- Holds the inner end of the first gear's spindle in a toy generator, and keeps that gear in place while a child turns the half-built unit over.
- Datum: crank axis and the crank plate's inner face; distances run inward from it, y is up.
- The first gear, 26.2 mm across, has its inner face at 4 mm. Its 2 mm spindle ends at 6.6 mm.
- A second wheel of that size, centred at (−7.83, −13.55), starts at 6.3 mm.
- Pinions 8 mm across run into or through this part at (±7.83, −13.55).
- The crank plate has pegs, 2.2 mm by 3 mm, at (0, 15.7), (±15.7, 0) and (0, −16.8).
- A rib on the opposite plate backs this part at 5.9 mm.
- Gear force: up to 31 N sideways on the spindle.
- Pressed on by thumb. 50,000 a year.

There is only 2.3 mm between the first gear and the next wheel, so the cover is a 1.2 mm ABS sheet lying from 4.7 to 5.9 mm. That leaves 0.4 mm to the next wheel and rests it on the rib behind.

Such a thin sheet can't hold a spindle against 31 N, so a 4.2 mm boss runs through it and gives the pin about 2 mm of bore over a closed floor. The boss passes the next wheel's tips by about 0.5 mm. Two 8.8 mm holes let the pinions through.

Four 4.2 mm posts stand just outside the first gear, three of them 0.5 mm from its teeth, and seat on the crank plate. Their sockets are six-sided, 2.17 mm across flats: a round 2.2 mm peg presses only on the flats, and these can give. I expect about 45 N for all four, to be tested. As one peg stands further out, the cover fits one way only.

The part in CadQuery (millimetres):

```python
"""Gear cover. z runs outward along the crank axis from the opposite plate's outer face.

The crank plate's inner face is at z = 18, so a distance inward from it is 18 - z.
"""

from math import cos, radians, sin
import cadquery as cq

FINE_DRAFT = 0.6
LEAD_IN = 0.3
PLATE_T = 2
CASING = 20  # over both plates
INNER_Z = CASING - PLATE_T
MODULE = 0.7
WHEEL_TEETH = 36
PINION_TEETH = 9
CENTRES = MODULE * (WHEEL_TEETH + PINION_TEETH) / 2 - 0.1  # the load parts the gears again by their play on the spindles
GEAR_2_WAY, GEAR_3_WAY = 240, 300
GEAR_2 = (CENTRES * cos(radians(GEAR_2_WAY)), CENTRES * sin(radians(GEAR_2_WAY)))
GEAR_3 = (CENTRES * cos(radians(GEAR_3_WAY)), CENTRES * sin(radians(GEAR_3_WAY)))
END_PLAY = 0.2
GEAR_1_Z = 14
PIN_HOLE = 2.15
PIN_1_Z = 11.4
COVER_Z, COVER_T, COVER_HOLE_D = 12.1, 1.2, 8.8
COVER_HALF = [(7, 18), (18, 6.5), (18, -12), (11, -19.5)]
COVER_POSTS = [(0, 15.7), (-15.7, 0), (15.7, 0), (0, -16.8)]  # one stands further out, so it fits one way only
COVER_POST_D = 4.2
COVER_PEG_D = 2.2
COVER_PRESS = 0.03


def peg(d, z0, z1, at=((0, 0),), draft=FINE_DRAFT):
    """Round bosses or holes, d across at z0, that narrow toward z1."""
    return cq.Workplane("XY", origin=(0, 0, z0)).pushPoints(at).circle(d / 2).extrude(z1 - z0, taper=draft)


def lead_in(d, z, way, at=((0, 0),)):
    """The chamfer at the mouth of a hole that runs from z up (way 1) or down (-1)."""
    return peg(d + 2 * LEAD_IN, z, z + way * LEAD_IN, at, 45)


def mirrored(half):
    return half + [(-x, y) for x, y in reversed(half)]


cover = (
    cq.Workplane("XY", origin=(0, 0, COVER_Z))
    .polyline(mirrored(COVER_HALF))
    .close()
    .extrude(COVER_T)
    .edges("|Z")
    .fillet(3)
)
gear_holes = (
    cq.Workplane("XY", origin=(0, 0, COVER_Z))
    .pushPoints([GEAR_2, GEAR_3])
    .circle(COVER_HOLE_D / 2)
    .extrude(COVER_T)
)
# six-sided sockets, whose flats give way to the round pegs
sockets = (
    cq.Workplane("XY", origin=(0, 0, INNER_Z))
    .pushPoints(COVER_POSTS)
    .polygon(6, (COVER_PEG_D - COVER_PRESS) / cos(radians(30)))
    .extrude(COVER_Z + COVER_T - INNER_Z, taper=FINE_DRAFT)
)

result = (
    cover.cut(gear_holes)
    .union(peg(COVER_POST_D, COVER_Z + COVER_T, INNER_Z, COVER_POSTS))
    .cut(sockets)
    .cut(lead_in(COVER_PEG_D, INNER_Z, -1, COVER_POSTS))
    .union(peg(4.2, COVER_Z + COVER_T, GEAR_1_Z - 2 * END_PLAY))
    .union(peg(4.2, COVER_Z, PIN_1_Z - 1))
    .cut(peg(PIN_HOLE, GEAR_1_Z, PIN_1_Z))
)
```
